On the carriage of a welding machine, a raised platform carries the torch slides in front and the wire feeder behind. Please design the platform's body.

Datum: the carriage's top face, and the platform's front end. A 12 mm base plate, at least 174 mm wide and 355 mm long, with a window of 120 × 275 mm in its middle, lies below and is welded to your part. M8 cap screws at ±95 mm across, 20 and 140 mm back, hold it to the carriage, which ends 170 mm back. The load sits on top at 62 mm. In front, the foot of the slides' mast is held by M8 screws at ±50 mm across, 38 and 78 mm back. They need thread under the surface, in a 15 mm thick block of 132 × 72 mm. Behind it a 160 × 80 mm column is welded on, its centre 145 mm back, and behind that two upright 5 mm plates, at ±74.5 mm across and 197 to 355 mm back. Together they carry the feeder's 16 kg, whose centre lies 330 mm back.

For the slides, take 160 N at 160 mm in front of the screws' middle. There is spatter about. 30 a year.

The loads are small: 160 N × 160 mm is 25.6 N·m, which the screw rows 40 mm apart turn into 640 N, or 320 N a screw. What the slides need is a platform that does not flex, because the arc would show it.

A channel folded from 5 mm S235, open below, suits this. It is 174 mm wide, 50 mm high and 355 mm long. Once welded to the base plate it forms a stiff box, open only at the plate's window. Behind the carriage's end the feeder's 157 N × 160 mm make 25 N·m. The channel alone, with a second moment of area of 263,000 mm⁴, takes that at about 4 N/mm² and sinks less than 0.01 mm. A closed tube would be as stiff, but the threaded block could not be got under its top so easily; here it is welded in from below before the base plate goes on. The heads of the base plate's screws pass 1.5 mm from the channel's sides, so the weld along its foot leaves out 20 mm at each screw.

The 160 mm column ends 7 mm inside each edge. The bend has already begun there, and the weld fills the gap of about half a millimetre. The top has only four 9 mm holes for the mast's screws. The blank is laser-cut, its edges are dressed, and it is painted after welding.

CAD program (FreeCAD, mm):

```python
"""Riser."""

import math
import FreeCAD as App
import Part
from FreeCAD import Vector

CLEAR = {3: 3.4, 4: 4.5, 5: 5.5, 6: 6.6, 8: 9, 10: 11, 12: 13.5, 16: 17.5}
EDGE_BREAK = 0.3  # the open cut edges of plates too large to tumble are dressed with a flap wheel
RISER_HALF, RISER_L, RISER_H, RISER_T, RISER_BASE_T = 87, 355, 62, 5, 12
MAST_FOOT_T = 12
MAST_SCREW_D, MAST_SCREW_L = 8, 30
MAST_SCREWS = [Vector(x, y, RISER_H + MAST_FOOT_T) for x in (-50, 50) for y in (38, 78)]


def arch(half, top, radius):
    """The edges of one side of the sheet, from the right foot over the top to the left foot."""
    inset = radius * (1 - math.sqrt(0.5))
    foot = Vector(half, 0, RISER_BASE_T)
    low = Vector(half, 0, top - radius)
    middle = Vector(half - inset, 0, top - inset)
    high = Vector(half - radius, 0, top)
    foot2, low2, middle2, high2 = [Vector(-p.x, p.y, p.z) for p in (foot, low, middle, high)]
    return [
        Part.LineSegment(foot, low).toShape(),
        Part.Arc(low, middle, high).toShape(),
        Part.LineSegment(high, high2).toShape(),
        Part.Arc(high2, middle2, low2).toShape(),
        Part.LineSegment(low2, foot2).toShape(),
    ]


def foot_line(side):
    """The cut end of the sheet at one foot."""
    return Part.LineSegment(
        Vector(side * RISER_HALF, 0, RISER_BASE_T),
        Vector(side * (RISER_HALF - RISER_T), 0, RISER_BASE_T),
    ).toShape()


# Sheet bent with an inside radius of one thickness
outer = arch(RISER_HALF, RISER_H, 2 * RISER_T)
inner = arch(RISER_HALF - RISER_T, RISER_H - RISER_T, RISER_T)
profile = Part.Wire(outer + [foot_line(-1)] + inner[::-1] + [foot_line(1)])
piece = Part.Face(profile).extrude(Vector(0, RISER_L, 0))


def is_cut_edge(edge):
    """Whether an edge runs around an end or along a foot, and not across the thickness."""
    c = edge.CenterOfMass
    at_end = min(abs(c.y), abs(c.y - RISER_L)) < 0.001
    at_foot = abs(c.z - RISER_BASE_T) < 0.001
    return (at_end or at_foot) and abs(edge.Length - RISER_T) > 0.001


# Chamfers the cut edges on both sides of the plate
piece = piece.makeChamfer(EDGE_BREAK, [e for e in piece.Edges if is_cut_edge(e)])

holes = [
    Part.makeCylinder(CLEAR[MAST_SCREW_D] / 2, MAST_SCREW_L, spot, Vector(0, 0, -1))
    for spot in MAST_SCREWS
]
result = piece.cut(holes)
Part.show(result)
```
